- On each long side of an enclosed generator set, 3.8 t with fuel, a lorry's lashing strap needs something to hold. This part is that anchor.
- It bridges two upright steel ribs, 10 mm thick, whose facing sides are 196 mm apart.
- Datum is the skid's outer face and the ground: the part's axis lies 25 mm behind the face and 250 mm up. The fuel tank's wall stands 70 mm behind the face.
- A 50 mm strap with its hook must pass behind it, so at least 30 mm stays free to the tank. Nothing may stand out past the outer face.
- Load: the set sways at 0.5 g and friction holds 0.3 g, which leaves 0.2 x 37 kN = 7.4 kN. Take 8 kN, as the strap may slope down by up to 45°. Stops on the lorry hold the set lengthways.
- Rain, mud and road salt.
- 600 a year.

The part has to carry 8 kN across a 196 mm gap and leave room for a hook behind it. A plain round bar of S235, sawn square to 196 mm, does this. It is welded between the ribs and powder coated with them.

The diameter is 25 mm. With the ends taken as free and the pull spread over the strap's 50 mm, the bending moment is 4 kN x 85.5 mm = 342 N m. On 1,534 mm³ that is 223 MPa, just under the 225 that S235 has at this thickness, and the welded ends lower it further. A 20 mm bar has only 785 mm³ and would see 435 MPa.

The bar leaves 32.5 mm to the tank's wall, and its front stays 12.5 mm inside the skid's face. A round section gives the strap no edge to chafe on.

CAD program (CadQuery, mm):

```python
"""Lashing bar. X runs along the skid; the origin is the middle of the bar's axis, 25 behind the skid's outer face and 250 above the ground."""

import cadquery as cq

RIB_T = 10
RIB_GAP = 206  # between the ribs' middles
LASHING_D = 25

result = cq.Workplane("YZ").circle(LASHING_D / 2).extrude((RIB_GAP - RIB_T) / 2, both=True)
```
